- The owner turns this to set a mower's cutting height. It must show the setting against marks on the cover around it.
- Datum: upper face of the floor of a round well in the cover, on the spindle's axis; z up.
- Cover: 2.5 mm thick at the well's floor, with a 63 mm hole. It is lowered over this piece in assembly.
- Spindle: plastic, from z = -13.5 to 5. At z = -13.5 it is 12 mm with a flat at 10.5 mm; it narrows upward by 0.7° a side, to 11.6 mm with the flat at 10.1 mm. The flat faces the mark of the height that is set. It turns 300 degrees.
- Below: a 16 × 2 mm O-ring lies round the spindle's thicker foot in an open seat, 19.3 mm across, whose edge is at z = -13.9. Something must keep it in.
- Torque: up to 0.9 N m by hand, sometimes with wet fingers or gloves.
- Height: within 25 mm of the datum, so that branches slide over.
- Sun and rain. 30,000 a year.

The cover goes on last, so it can hold the knob without a screw. A 69 mm flange lies under the 63 mm hole, and a 62 mm disc comes up through it.

For grip, a bar about 56 mm long crosses the disc. At 0.9 N m thumb and finger, some 40 mm apart, each push with about 23 N. The bar slopes from 18 mm above the well's floor down to one end, has a dimple for the thumb, and carries a pointer groove at the low end.

A central hub, 17 mm across, has a D-shaped socket with 0.2 mm of clearance on the spindle. Over 18.5 mm of length the flat sees about 5 MPa. The hub ends 0.4 mm above the O-ring's seat and leaves a gap of little more than 1 mm round itself, too narrow for the 2 mm ring to climb out.

ASA keeps its colour and toughness in sunlight. The knob is hollowed to 2 mm walls round the hub, which avoids sinks in the disc. On the bar they could show, where the hub's own wall meets the 2 mm skin. The socket's D therefore runs on past the spindle, up to the skin; an 8.4 mm bore there would leave the wall almost 5 mm thick. The D leaves 3 mm, and 4.5 mm at the flat, so the bar also has a grained surface to hide what sink remains. The grain is about 0.03 mm deep, and the bar's steepest faces lean by 3°, enough for it to leave the mould unscuffed.

Under the dimple the skin bulges inward and keeps its 2 mm; a plain inside would leave 1.1 mm. The pointer groove follows the sloping top, 0.6 mm deep, which leaves 1.4 mm of the skin. A level floor would leave only 0.75 mm at its inner end. The mould parts under the flange, with all draws along the axis.

The part in build123d (millimetres):

```python
"""Height knob; its bar is grained. Here z is measured from the ground: the brief's datum, the well's floor, is at z = 227."""

import math
from build123d import *

KNOB_D = 62
KNOB_FLOOR = 227
KNOB_TOP = 245
KNOB_FLANGE = (69, 222, 224)  # it lies under the top cover, which keeps the knob on


def slope(degrees):
    return math.tan(math.radians(degrees))


def outline(points, r=0):
    """A flat face inside the points, its corners rounded."""
    face = Face(Wire.make_polygon([(x, y, 0) for x, y in points]))
    face = face if face.normal_at().Z > 0 else Face(Wire.make_polygon([(x, y, 0) for x, y in points[::-1]]))
    return face.fillet_2d(r, face.vertices()) if r else face


def oblong(w, l, r=0, at=(0, 0)):
    return outline([(at[0] + i * w / 2, at[1] + j * l / 2) for i, j in ((-1, -1), (1, -1), (1, 1), (-1, 1))], r)


def drawn(face, z0, z1, draft=0.0):
    """The face, extruded from z0 to z1; it narrows on the way by the draft."""
    if not draft:
        return Solid.extrude(face.moved(Pos(0, 0, z0)), (0, 0, z1 - z0))
    solid = Solid.extrude_taper(face, (0, 0, abs(z1 - z0)), draft)
    return (solid if z1 > z0 else solid.mirror(Plane.XY)).moved(Pos(0, 0, z0))


def pad(w, l, z0, z1, r=0, draft=0.0, at=(0, 0)):
    return drawn(oblong(w, l, r, at), z0, z1, draft)


def peg(d, z0, z1, draft=0.0, at=(0, 0)):
    """A round boss or core pin, d across at z0."""
    base, end = Plane((*at[:2], z0), z_dir=(0, 0, z1 - z0)), d / 2 - abs(z1 - z0) * slope(draft)
    return Solid.make_cone(d / 2, end, abs(z1 - z0), base) if draft else Solid.make_cylinder(d / 2, abs(z1 - z0), base)


def brick(x0, x1, y0, y1, z0, z1):
    return Solid.make_box(abs(x1 - x0), abs(y1 - y0), abs(z1 - z0), Plane((min(x0, x1), min(y0, y1), min(z0, z1))))


def spun(points):
    """The section (radius, z), revolved about z."""
    return Solid.revolve(Face(Wire.make_polygon([(r, 0, z) for r, z in points])), 360, Axis.Z)


def faceted(faces, wall, floor, r):
    """The solid within the faces and their twins, above z = floor, less a wall; its upper edges are rounded."""
    solid = brick(-200, 200, -200, 200, floor, 300)
    for point, way in faces:
        for side in (1, -1) if way[0] else (1,):
            normal = Vector(side * way[0], *way[1:]).normalized()
            solid = solid.split(Plane(Vector(side * point[0], *point[1:]) - normal * wall, z_dir=normal), Keep.BOTTOM)
    return solid.fillet(r, [e for e in solid.edges() if e.center().Z > floor + 0.1]) if r else solid


def dee(d, flat, z0, z1, draft=0.0):
    """A shaft, or its hole, with a flat toward +x."""
    return peg(d, z0, z1, draft).split(Plane((flat - d / 2, 0, z0), z_dir=(1, 0, slope(draft))), Keep.BOTTOM)


KNOB_SOCKET = (213.5, 233)  # the socket's mouth, and the height that the spindle needs; it runs on up to the skin

low, (flange, under, over) = KNOB_FLOOR + 1, KNOB_FLANGE
bar = [((0, -20, KNOB_TOP), (0, 0.11, 1)), ((0, -20, KNOB_TOP), (0, -0.25, 1)), ((12, -20, 246), (1, 0.15, 0.4)), ((0, -27, 244), (0, -1, 0.25)), ((0, 29, 237), (0, 1, 0.15))]
def form(wall):
    r = KNOB_D / 2 - wall
    return spun([(0, under), (r + 0.1, under), (r, low), (r - 0.3, low + 5.5 - wall / 2), (r - 4, low + 8 - wall), (0, low + 8.5 - wall)]) + (faceted(bar, wall, low + 2, 2.6 - wall).rotate(Axis.Z, -90) & peg(2 * r - 0.8, low, 250, 3))
def sloped(deep):
    """The plane that lies this deep under the bar's sloping top."""
    (_, x, z), (_, lean, _) = bar[0]
    way = Vector(lean, 0, 1).normalized()
    return Plane(Vector(x, 0, z) - way * deep, z_dir=way)
thumb = (-15, 0, KNOB_TOP + 18.7)  # the middle of the dimple's sphere
with BuildPart() as knob:
    add([form(0), peg(flange, under, over)])
    add(form(2).cut(peg(17, KNOB_SOCKET[0], 250, -0.7), Solid.make_sphere(22, Plane(thumb), -90, 90)), mode=Mode.SUBTRACT)  # the sphere keeps 2 mm under the dimple
    add(peg(17, KNOB_SOCKET[0], low + 1, -0.7))
    add(dee(12.25, 10.75, KNOB_SOCKET[0], 250, 0.7).split(sloped(2), Keep.BOTTOM), mode=Mode.SUBTRACT)
    with Locations(thumb):  # the thumb's dimple
        Sphere(20, mode=Mode.SUBTRACT)
    add(pad(7, 1.2, KNOB_TOP - 6, KNOB_TOP, 0, 0, (22, 0)).split(sloped(0.6), Keep.TOP), mode=Mode.SUBTRACT)  # the pointer

result = knob.part
```
